Equipment trays in an unmanned helicopter lie between two upright side plates. Each tray edge needs a piece that joins it to the plate beside it.

- Datum: the corner line where the tray's underside meets the plate's inner face, at mid-length.
- Tray: 2 mm thick, two 2.7 mm holes at 16 mm each way along the line, 3.2 mm in from the plate.
- Plate: 1.9 mm thick, two 2.7 mm holes at 10 mm each way, 3.2 mm below the tray.
- Screws: M2.5 x 8 in both directions, with no access for nuts.
- Load: half of a 0.35 kg tray whose weight lies 36 mm ahead of mid-length, at 3 g.
- Quantity: 4,000 a year.

The joint needs threads in two directions, close to a corner. A bent sheet angle would be too thin to tap, so this is a 40 mm length of 6.35 mm square aluminium bar, sawn and drilled in a jig.

Half the bar's width is 3.2 mm, which puts both rows of holes on its centre lines with no milling. The tray's threads at ±16 mm and the plate's at ±10 mm miss each other by 3.5 mm of metal. All four go right through, so there are no blind threads to clear of chips. About 6 mm of each screw engages.

The overhung load is 0.35 x 29.4 x 36 = 370 N mm. Shared by two rails over screws 20 mm apart, that adds 9 N a screw, which is little for M2.5.

The model, in CadQuery:

```python
"""Tray rail. A square bar along y, tapped upward for a tray and across for a side frame.
The origin is the bar's middle, 3.175 below the tray's underside and 3.175 in from the plate's inner face."""

import cadquery as cq

RAIL, RAIL_L, RAIL_FRAME_SCREW, RAIL_TRAY_SCREW = 6.35, 40, 10, 16


def drill(plane, d, *mouths):
    """Holes right through the bar, square to this plane, at these points of it."""
    return cq.Workplane(plane).pushPoints(mouths).circle(d / 2).extrude(RAIL, both=True)


rail = (
    cq.Workplane("XY")
    .box(RAIL, RAIL_L, RAIL)
    .cut(drill("XY", 2.5, (0, -RAIL_TRAY_SCREW), (0, RAIL_TRAY_SCREW)))
    .cut(drill("YZ", 2.5, (-RAIL_FRAME_SCREW, 0), (RAIL_FRAME_SCREW, 0)))
)

result = rail
```
